Four arms of a racing quadcopter meet under a 2 mm laminate plate, and their inner screws need a common thread on top of it. Datum: frame centre, on the plate's top face.

The M3 screws come from below at (±6.25, ±4.7), through 4.8 mm holes in the plate, and their tips end 4 mm above it. They are tightened to 0.9 N m from below, with nobody able to hold the part. Thrust then pulls each one down with up to 57 N. The plate can be 0.2 mm under its nominal thickness, and the part must not touch the arms beneath it, or the plate would be left loose.

A circuit board lies 6 mm above the plate. Other metal pieces reach 3.2 mm around (±15.25, ±15.25) and (±23, ±11). Outdoor use, 2,000 a year.

Tightening is the real load: 0.9 N m on an M3 screw gives about 0.9 / (0.2 x 0.003) = 1,500 N, far more than the 57 N of thrust. The threads want length, and the plate wants a broad foot. One block of 6061, milled from flat bar and black anodised, gives both.

It is 4 mm thick, so the screw tips end flush and 2 mm remains under the board. Below each thread a pilot, 4.7 mm across and 1.6 mm long, stands in the plate's hole. The thread runs on through it and reaches 5.5 mm of engagement. In a plate only 1.8 mm thick the pilot still stops 0.2 mm short of the arm. Four pilots also locate the block and keep it from turning.

The outline keeps 3.2 mm around the corner screws, with shallow hollows in all four sides. The part is milled and tapped from the top, then turned over, faced and given its pilots.

CAD program (build123d, mm):

```python
"""Centre block. The common nut of the four inner arm screws, located by its pilots."""

from build123d import *

CORNERS = [(1, 1), (-1, 1), (-1, -1), (1, -1)]
THREAD = 3
INNER_BOLT = (6.25, 4.7)
CLAMP_T, CLAMP_R, CLAMP_CHAMFER = 4, 3.2, 0.3
HOLLOW_LONG, HOLLOW_SHORT = (7, 1.4), (5, 0.9)  # radius and depth of the hollows in the centre block's sides
PILOT_HOLE_D, PILOT_PLAY, PILOT_L, PILOT_LEAD_IN = 4.8, 0.1, 1.6, 0.1
PILOT_D = PILOT_HOLE_D - PILOT_PLAY


def four(point):
    """A point and its mirror images in the other three corners of the frame."""
    return [(sx * point[0], sy * point[1]) for sx, sy in CORNERS]


def from_below(spot, z):
    return Location((*spot, z), (180, 0, 0))


def sharp_corners(sketch):
    """The vertices at which a sketch's edges meet at an angle."""
    found = []
    for vertex in sketch.vertices():
        ways = [e.tangent_at(end) for e in sketch.edges() for end in (0, 1) if (e @ end - vertex.center()).length < 1e-4]
        if ways[0].cross(ways[1]).length > 0.01:
            found.append(vertex)
    return found


half_x, half_y = INNER_BOLT[0] + CLAMP_R, INNER_BOLT[1] + CLAMP_R
with BuildPart() as block:
    with BuildSketch() as outline:
        RectangleRounded(2 * half_x, 2 * half_y, CLAMP_R)
        with GridLocations(0, 2 * (half_y + HOLLOW_LONG[0] - HOLLOW_LONG[1]), 1, 2):
            Circle(HOLLOW_LONG[0], mode=Mode.SUBTRACT)
        with GridLocations(2 * (half_x + HOLLOW_SHORT[0] - HOLLOW_SHORT[1]), 0, 2, 1):
            Circle(HOLLOW_SHORT[0], mode=Mode.SUBTRACT)
        fillet(sharp_corners(outline.sketch_local), CLAMP_R)
    extrude(amount=CLAMP_T)
    chamfer(block.edges().group_by(Axis.Z)[-1], CLAMP_CHAMFER)
    with BuildSketch():
        with Locations(*four(INNER_BOLT)):
            Circle(PILOT_D / 2)
    extrude(amount=-PILOT_L)
    chamfer(block.edges().group_by(Axis.Z)[0], CLAMP_CHAMFER)
    with Locations(*[from_below(spot, -PILOT_L) for spot in four(INNER_BOLT)]):
        CounterSinkHole(THREAD / 2, THREAD / 2 + PILOT_LEAD_IN, PILOT_L + CLAMP_T, 90)

result = block.part
```
